A hollow motor shaft in a robot joint must carry a magnetic ring that a circuit board reads, and steady a cable tube that runs through it at another speed. Design the piece on the shaft's end. Datum: the board's underside, z = 0; everything lies below it.

- Shaft: a turned steel seat of 28 mm from z = −14, where it has a shoulder, to −7.3.
- Magnetic ring: 44.5 mm outside, 30 mm hole, 1.5 mm thick, its face at z = −1.3.
- Tube bearing: 25 × 32 × 4 mm, close under the ring.
- A brake's fixed back face lies at z = −15. On it, round the piece, stand a heat block and the board's posts, the nearest 24 mm from the axis.
- Speed up to 3,600 rpm, running 50 °C above room temperature.
- Ring, bearing and shaft must share one axis. There is no room for screws.
- 300 a year.

One axis for three fits means cutting all three in one chucking. The bores therefore step outward toward the board: 27.96 mm for the shaft, 32.02 for the bearing, 44.54 for the ring. A single turned piece of 6061-T6 takes them all.

The shaft fit is a press of 0.04 mm. It stresses the 3.5 mm wall by no more than 0.04 / 28 × 70,000 = 100 MPa. When warm, aluminium outgrows steel by 12 × 10⁻⁶ × 28 × 50 = 0.017 mm, so more than half the grip remains.

The bearing's outer ring is bonded in a 4 mm deep seat. The magnetic ring is bonded above it and overlaps it by 1 mm, so the bearing cannot climb out. A lip 1 mm high centres the magnetic ring and stays 0.5 mm below its face. The piece ends 1 mm short of the brake, and its lip, 46.5 mm across, turns 0.7 mm clear of the heat block.

The model, in build123d:

```python
"""Heavy ring hub."""

from dataclasses import dataclass
from build123d import *

@dataclass(frozen=True)
class Core:
    """A power socket faces clockwise: it has an angle, and its mouth lies so far out and across."""

    prefix: str
    journal: float  # bore of the rotor's bearing, 6804 or 6806
    tube_bearing: float  # outside of the cable tube's bearing, 6702 or 6705
    board_d: float
    standoff: float
    standoffs: tuple  # radius and angles
    edge: tuple  # 48 V socket for the barrel's branch
    middle: tuple  # 48 V socket for the cable tube
    plug: tuple  # their plugs: how far plus lies outside minus, height and length
    motor: tuple  # the motor's socket
    motor_plug: tuple  # its length, and where each lead lies out and up
    bus: tuple  # angle of the socket at the edge; radius and angle of the upright one
    angles: tuple  # of the brake's socket, the motor's lead hole and the camera's lead
    level: float  # leads cross the board that far over it

    tail = property(lambda c: c.journal - 0.5)
    flats = property(lambda c: c.journal - 1.8)
    hub_seat = property(lambda c: c.journal - 2)
    board_hole = property(lambda c: c.journal - 3)
    shaft_bore = property(lambda c: c.journal - 4)
    tube = property(lambda c: c.journal - 5)
    tube_end = property(lambda c: c.journal - 6)
    tube_bore = property(lambda c: c.journal - 8)
    bearing = property(lambda c: c.journal + 12)
    ring_d = property(lambda c: c.journal + 14.5)

    def piece(self, name):
        return (self.prefix + name).capitalize()


HEAVY_CORE = Core("heavy ", 30, 32, 90, 15, (27, (62, 226, 328)), (12, 32, -7), (283, 32, -1), (-7.2, 4.2, 16), (115, 31.5, -15), (10, ((-2.85, 4), (2.85, 4), (2.85, 9.5))), (46, 33, 50), (220, 70, -16), 17)
TUBE_BEARING_W = 4
PRESS = 0.04
RING_GAP = 1.3
RING_T = 1.5
RING_HUB_H = 14


def outline(points, plane=Plane.XY):
    with BuildSketch(plane) as sketch:
        with BuildLine():
            Polyline(*points, close=True)
        make_face()
    return sketch.sketch


def turn(profile, mode=Mode.ADD):
    """Revolves points (radius, z) about z."""
    revolve(outline([(-r, z) for r, z in profile], Plane.XZ), Axis.Z, mode=mode)


TUBE_BEARING_Z = -RING_GAP - RING_T - TUBE_BEARING_W  # from the board's underside


def ring_hub_profile(core):
    """From the board's underside. It is pressed on the rotor shaft, and holds the motor's ring and the cable tube's bearing."""
    hole, seat, rim, face = (core.hub_seat - PRESS) / 2, core.tube_bearing / 2 + 0.01, core.ring_d / 2 + 0.02, -RING_GAP - RING_T
    return [(hole + 0.3, -RING_HUB_H), (seat + 1.5, -RING_HUB_H), (seat + 1.5, face - 2), (rim + 1, face - 2), (rim + 1, face + 1), (rim, face + 1), (rim, face), (seat + 0.3, face), (seat, face - 0.3),
            (seat, TUBE_BEARING_Z), (hole, TUBE_BEARING_Z), (hole, 0.3 - RING_HUB_H)]


core = HEAVY_CORE

with BuildPart() as hub:
    turn(ring_hub_profile(core))

result = hub.part
```
